- Task: carry the drive from a motor's pinion down to a track wheel's pinion in a small indoor robot.
- Both pinions: acetal, 17 teeth, module 0.4, 20 degrees, 9.8 mm from this gear's axis, one straight above it and one straight below. Their common face runs from 0 to 3.6 mm along the axis.
- It turns on a fixed steel pin, 2 mm across.
- Side walls at the pin: at -0.37 and +4.07 mm on the same scale.
- The gear's upper part stands in a slot in the frame's deck, which at its narrowest runs from -0.13 to +3.93 mm on that scale. The frame, too, stays behind when the running gear is taken out.
- The motor gives up to 19.5 mN m, and runs at some 500 rpm under way.
- The upper pinion stays behind when the running gear is taken out for cleaning. The teeth must find their mesh again by themselves.
- Little noise, no oil, some dust.
- 200,000 a year.

The centre distance fixes the teeth: 2 x 9.8 / 0.4 - 17 = 32. The load is light. 19.5 mN m at the pinion's 3.4 mm radius is 5.7 N, and on a face 3.2 mm wide that gives about 12 MPa at the tooth's root. Moulded PA6 bears this, and runs more quietly and with less wear against acetal than acetal on itself.

The tooth tips are rounded, so that they slide past the upper pinion's when the running gear goes back in.

The toothed face stays 0.2 mm inside the pinions' at each end, so end play leaves little of a tooth unloaded. The hub is longer, 4.1 mm, and touches the walls first; the teeth never rub there. Nor do they rub on the frame's slot, because the hub starts at -0.2 mm. If it started at 0, the teeth would stand at -0.37 + 0.2 = -0.17 mm with the hub on the inner wall, 0.04 mm past the slot's edge. As it is, they stand at -0.37 + 0.4 = +0.03 mm, 0.16 mm clear of that edge. The hub's bore is 2.2 mm.

Recesses 0.9 mm deep on both sides leave a web of 1.4 mm. The gear then cools evenly and stays round.

CAD program (CadQuery, mm):

```python
"""Transfer gear."""

import math
import cadquery as cq

MODULE = 0.4
TRANSFER_TEETH = 32
BACKLASH = 0.08
TIP_ROUND = 0.1
GEAR_W = 3.6
TRANSFER_TOOTH_INSET = 0.2
TRANSFER_HUB_START = -0.2  # it keeps the teeth clear of the frame's slot when the hub is on the inner wall
TRANSFER_HUB_L = 4.1
TRANSFER_HUB_D = 4.6
TRANSFER_BORE_D = 2.2


def gear(plane, teeth, first):
    """Involute teeth of 20 degrees; the first stands at that angle from +x. Their tips are round, so that they slip into mesh when the wheel set goes in."""
    pitch = MODULE * teeth / 2
    base, root, tip = pitch * math.cos(math.radians(20)), pitch - 1.25 * MODULE, pitch + MODULE - TIP_ROUND
    involute = lambda r: math.sqrt((r / base) ** 2 - 1) - math.acos(base / r)
    half = lambda r: (math.pi * MODULE - BACKLASH) / 4 / pitch + involute(pitch) - involute(max(r, base))
    at = lambda r, a: (r * math.cos(a), r * math.sin(a))
    middle, step = (base + tip) / 2, 2 * math.pi / teeth
    outline = plane
    for k in range(teeth):
        a = math.radians(first) + k * step
        foot = at(root, a - half(root))
        outline = outline.lineTo(*foot) if k else outline.moveTo(*foot)
        outline = (
            outline.lineTo(*at(base, a - half(base)))
            .threePointArc(at(middle, a - half(middle)), at(tip, a - half(tip)))
            .threePointArc(at(tip + TIP_ROUND, a), at(tip, a + half(tip)))
            .threePointArc(at(middle, a + half(middle)), at(base, a + half(base)))
            .lineTo(*at(root, a + half(root)))
        )
    return outline.close()


transfer = gear(
    cq.Workplane("XY", origin=(0, 0, TRANSFER_TOOTH_INSET)), TRANSFER_TEETH, 180 / TRANSFER_TEETH
).extrude(GEAR_W - 2 * TRANSFER_TOOTH_INSET)

for start, end in ((0, 1.1), (GEAR_W - 1.1, GEAR_W)):
    transfer = transfer.cut(cq.Workplane("XY", origin=(0, 0, start)).circle(9.4 / 2).extrude(end - start))

hub = cq.Workplane("XY", origin=(0, 0, TRANSFER_HUB_START)).circle(TRANSFER_HUB_D / 2).extrude(TRANSFER_HUB_L)

transfer = transfer.union(hub).faces(">Z").workplane(origin=(0, 0, 0)).hole(TRANSFER_BORE_D)

# A chamfer at the mouth of the bore
transfer = transfer.faces(">Z").edges(cq.selectors.RadiusNthSelector(0)).chamfer(0.3)

result = transfer
```
